Lid for the front of a three-pole circuit breaker, over its mains-fed leakage electronics. It keeps dust out, resists flame and is never opened. 50,000 a year. Millimetres: x from centre line, y from lower end, z from deck.

- Deck: 106.5 wide, y 42.5 to 149.5. Cover its tray (x ±50, y 45 to 135) and wire groove (to y 138.7).
- A raised surround, x ±18.5, y 69 to 135.5, locates it.
- Holding ledges: edges x ±49, undersides z −7, at y 56 and 124.
- At y 54.8, buttons 12×9.4 (x 0) and 10.4×7 (x 20) stop against its underside at z 1.5.
- Two 4×4 setting sliders there (x −28.4, −22.8) move ±1 in y, reaching z 1.5; flanges reach z −0.9.
- Panes 1.2 thick, fronts at z 3: fixed, 8.4×11.2 (x 34.5); removable, 24.8×11.8 (x −27), its two clips, 4 wide, hooking outward at z −4, 12.4 from its middle.

Flame-retardant polycarbonate is injection moulded here, because the lid needs snap hooks that bend without cracking. At 106.5×97.5 mm it ends flush with the deck's sides and reaches 1.3 mm past the wire groove. Its opening leaves about 0.3 mm round the surround.

Four hooks, 6 mm wide, catch the ledges by almost 0.6 mm. With 7 mm of free length and a 1.5 mm root, fitting strains them by about 1.5 × 1.5 × 0.57 / 7² = 2.6 %, once. Their catch faces are flat, as nobody opens the lid; slides in the mould form them.

The face is 2.5 mm thick, and the control strip is sunk 1 mm into it. Pockets for 1.2 mm panes would leave only 0.3 mm there, so 2 mm of plastic is added behind them. Under the removable pane, this floor has openings for the sliders. A 4 mm wide nick at the pane's edge lets a blade in.

CAD program (CadQuery, mm):

```python
"""Front cover. Here z starts at the breaker's back, so the deck is at 75."""

import cadquery as cq

WIDTH = 107
SIDES = (-1, 1)
HALF = WIDTH / 2
DRAFT = 0.55
WALL = 2.5
DECK = 75
FACE = 79
FACE_Y = (42.5, 140)
FACE_SEAM = 67
INSIDE = 50
HOOKS, HOOK_W, HOOK_Z = (56, 124), 6, 68
SURROUND = (-18.5, 18.5, 69, 135.5)
SURROUND_GAP = 0.25
STRIP, STRIP_Z = (-41, 41, 47.3, 62.3), 78
CONTROL_Y = 54.8
WIDE_PANE, SMALL_PANE, PANE_H, PANE_T = (-27, 25), (34.5, 8.6), 12, 1.2  # middle and width
CLIP_W = 4
CLIP_Z = 71
TEST_X = 0
TEST_COLLAR = (12, 9.4)
TRIP_X = 20
TRIP_CAP = (10.4, 7)
SLIDERS, SLIDER_W, SLIDER_TRAVEL = (-28.4, -22.8), 4, 2


def tile(x, y, w, h, z0, z1, r=0, draft=0):
    """A block from z0 to z1 with corners of radius r, narrowing towards z1 by the draft."""
    sketch = cq.Sketch().rect(w, h)
    if r:
        sketch = sketch.vertices().fillet(r).reset()
    return cq.Workplane("XY", origin=(x, y, z0)).placeSketch(sketch).extrude(z1 - z0, taper=draft)


def rect(x0, x1, y0, y1, z0, z1, r=0, draft=0):
    return tile((x0 + x1) / 2, (y0 + y1) / 2, x1 - x0, y1 - y0, z0, z1, r, draft)


half, under = HALF - 0.25, FACE - WALL
x0, x1, y0, y1 = SURROUND
front = rect(-half, half, *FACE_Y, DECK, FACE, 0.8, DRAFT).faces(">Z").edges().fillet(0.6)
front = front.cut(rect(WALL - half, half - WALL, FACE_Y[0] + WALL, FACE_Y[1] - WALL, DECK, under, 1, DRAFT))

# The opening that locates it on the surround, and the seam line above the control strip
front = front.cut(
    rect(x0 - SURROUND_GAP, x1 + SURROUND_GAP, y0 - SURROUND_GAP, y1 + SURROUND_GAP, under, FACE, 2.7)
).cut(tile(0, FACE_SEAM, 2 * WIDTH, 0.5, FACE - 0.3, FACE))

# Control strip with the seats of both panes and the well of the setting sliders
for x, w in (WIDE_PANE, SMALL_PANE):
    front = front.union(tile(x, CONTROL_Y, w + 2, PANE_H + 2, under, DECK - 0.5, 2, DRAFT))
front = front.cut(rect(*STRIP, FACE, STRIP_Z, 1, DRAFT))
for x, w in (WIDE_PANE, SMALL_PANE):
    front = front.cut(tile(x, CONTROL_Y, w, PANE_H, STRIP_Z - PANE_T, STRIP_Z, 1.8))
x, w = WIDE_PANE
front = front.cut(tile(x, CONTROL_Y, w - 2, PANE_H - 1.4, DECK + 1, STRIP_Z, 1.2))

# Ledges and slots for the wide pane's clips, and a nick to prise it out
for s in SIDES:
    front = front.union(tile(x + s * (w + 1) / 2, CONTROL_Y, 2, CLIP_W + 2, under, CLIP_Z, draft=DRAFT))
for s in SIDES:
    front = front.cut(
        tile(x + s * (w - 2) / 2, CONTROL_Y, 2, CLIP_W + 0.5, STRIP_Z - PANE_T, CLIP_Z, draft=DRAFT)
    )
front = front.union(tile(x, CONTROL_Y + PANE_H / 2 + 1, 7, 3.6, under, DECK - 0.5, draft=DRAFT))
front = front.cut(tile(x, CONTROL_Y + PANE_H / 2, 4, 2.8, DECK + 1, STRIP_Z))
front = front.cut(tile(TRIP_X, CONTROL_Y, 13.6, 11, STRIP_Z - 0.2, STRIP_Z, 1))
for x, s in zip(SLIDERS, SIDES):
    for e in SIDES:
        front = front.cut(
            tile(x + s * 3.9, CONTROL_Y + e * SLIDER_TRAVEL / 2, 1.8, 0.5, DECK + 0.8, STRIP_Z)
        )
for x, (w, h) in ((TEST_X, TEST_COLLAR), (TRIP_X, TRIP_CAP)):
    front = front.cut(tile(x, CONTROL_Y, w + 0.5, h + 0.5, DECK - 1, FACE, 1.4))
for x in SLIDERS:
    front = front.cut(tile(x, CONTROL_Y, SLIDER_W + 0.4, SLIDER_W + SLIDER_TRAVEL + 0.4, DECK - 1, FACE))

# Snap hooks
x = INSIDE - 1.1
hook = [(x - 1.5, under), (x - 1.2, HOOK_Z - 2), (x - 0.1, HOOK_Z - 2), (x + 0.6, HOOK_Z - 0.5), (x + 0.6, HOOK_Z), (x - 0.1, HOOK_Z),
        (x, DECK), (x + WALL, DECK), (x + WALL, under)]
for y in HOOKS:
    for s in SIDES:
        front = front.union(
            cq.Workplane("XZ", origin=(0, y, 0))
            .polyline([(s * a, b) for a, b in hook])
            .close()
            .extrude(HOOK_W / 2, both=True)
        )

result = front
```
